When a customer pushes a delivery robot's open lid too far, something on its hinge shaft must stop it at 95 degrees. Measured from the shaft's axis:
- Shaft: 9.95 mm diameter, with a 4 mm cross hole for a heavy-duty slotted spring pin, 4 × 20 mm, which takes 11.24 kN in double shear. With the lid at 95 degrees that hole points 6 degrees forward of straight down.
- What it can stop against: the rear face of an upright aluminium sheet, 3 mm thick, 27.3 mm ahead of the axis. The sheet begins 22 mm below the axis and runs on downward.
- Free length along the shaft: 36 mm, between a switch cam and a gearbox.
- Torque to stop: 29.5 N m.
- The stop angle must come out right without adjustment, and the sheet shouldn't be dented by a sharp edge.
- 300 robots a year, one each.

A longer arm meets the sheet lower down and pushes less. With 48 mm between centres, the rounded end touches 43 mm below the axis, well under the sheet's upper edge, and pushes with 29.5/0.043 = 690 N. The end has a 6 mm radius and is 12 mm wide, so it lands on a line and not on a corner.

The arm tapers from a 20 mm hub to that end and is laser cut from 12 mm 6061-T6. Its bore is cut small and then reamed to 10 mm, since a laser can't hold the shaft's 0.05 mm of play through such a plate. At the edge of the hub it sees only about 35 MPa. The pin is the tighter place: 29.5 N m across the hub's walls, 15 mm apart, is about 1,970 N on 4 × 5 mm, or 98 MPa of bearing pressure. The pin itself is sheared at the shaft's surface by 29.5/0.00995 = 2,960 N on each side, just over half of the 5,620 N that it takes there.

The angle is fixed by the cross hole. It is drilled in a jig about 20 degrees off the arm's line, so that the end meets the sheet just as the shaft reaches 95 degrees. Nothing is left to set. But the arm also takes the pin when it is turned over, and then it misses the sheet at 95 degrees, so its gearbox side is to be marked in the jig.

The model, in FreeCAD:

```python
"""Hinge stop, drawn with the shaft's axis on z and the arm along x. TOP (the robot's sloping top), PIVOT (the shaft) and TOWER_Y (the sheet) are places in the robot, with y to the rear and z up."""

import math
import FreeCAD as App
import Part
from FreeCAD import Vector

LEAD_IN = 0.5
TOP_Z, TOP_SLOPE = 627, 4  # the top rises to the rear
LID_MOST = 95
PIVOT_BACK, PIVOT_DOWN = 179, 25.5  # along and under the top
NECK_T = 12
NECK_HUB = 20
NECK_LEG = 265
SHAFT_D = 10
PIN_D = 4
ARM = 48
ARM_EYE = 12
TOWER_T = 3
TOWER_Y = (150, 230)
TOP = App.Placement(Vector(0, 0, TOP_Z), App.Rotation(Vector(1, 0, 0), TOP_SLOPE))
PIVOT = TOP.multVec(Vector(0, PIVOT_BACK, -PIVOT_DOWN))
ARM_ANGLE = 180 + math.degrees(math.acos((PIVOT.y - TOWER_Y[0] - TOWER_T - ARM_EYE / 2) / ARM))  # where its end meets the sheet
ARM_TURN = ARM_ANGLE - (NECK_LEG + 90 + TOP_SLOPE - LID_MOST)  # from the direction of the shaft's cross hole


def arm_outline(hub_d, eye_d, length):
    splay = math.acos((hub_d - eye_d) / 2 / length)
    x, y = math.cos(splay), math.sin(splay)
    hub_top = Vector(x, y, 0) * (hub_d / 2)
    hub_bottom = Vector(x, -y, 0) * (hub_d / 2)
    eye_top = Vector(length, 0, 0) + Vector(x, y, 0) * (eye_d / 2)
    eye_bottom = Vector(length, 0, 0) + Vector(x, -y, 0) * (eye_d / 2)
    hub = Part.Arc(hub_top, Vector(-hub_d / 2, 0, 0), hub_bottom)
    eye = Part.Arc(eye_bottom, Vector(length + eye_d / 2, 0, 0), eye_top)
    return Part.Face(Part.Wire([
        hub.toShape(),
        Part.LineSegment(hub_bottom, eye_bottom).toShape(),
        eye.toShape(),
        Part.LineSegment(eye_top, hub_top).toShape(),
    ]))


arm = arm_outline(NECK_HUB, ARM_EYE, ARM).extrude(Vector(0, 0, NECK_T))
arm.translate(Vector(0, 0, -NECK_T / 2))
arm = arm.cut(Part.makeCylinder(SHAFT_D / 2, NECK_T, Vector(0, 0, -NECK_T / 2)))
shaft_edges = [e for e in arm.Edges if isinstance(e.Curve, Part.Circle) and abs(e.Curve.Radius - SHAFT_D / 2) < 0.01]
arm = arm.makeChamfer(LEAD_IN, shaft_edges)
turn = math.radians(-ARM_TURN)
pin_axis = Vector(math.cos(turn), math.sin(turn), 0)
arm = arm.cut(Part.makeCylinder(PIN_D / 2, 2 * ARM, pin_axis * -ARM, pin_axis))

result = arm
Part.show(result)
```
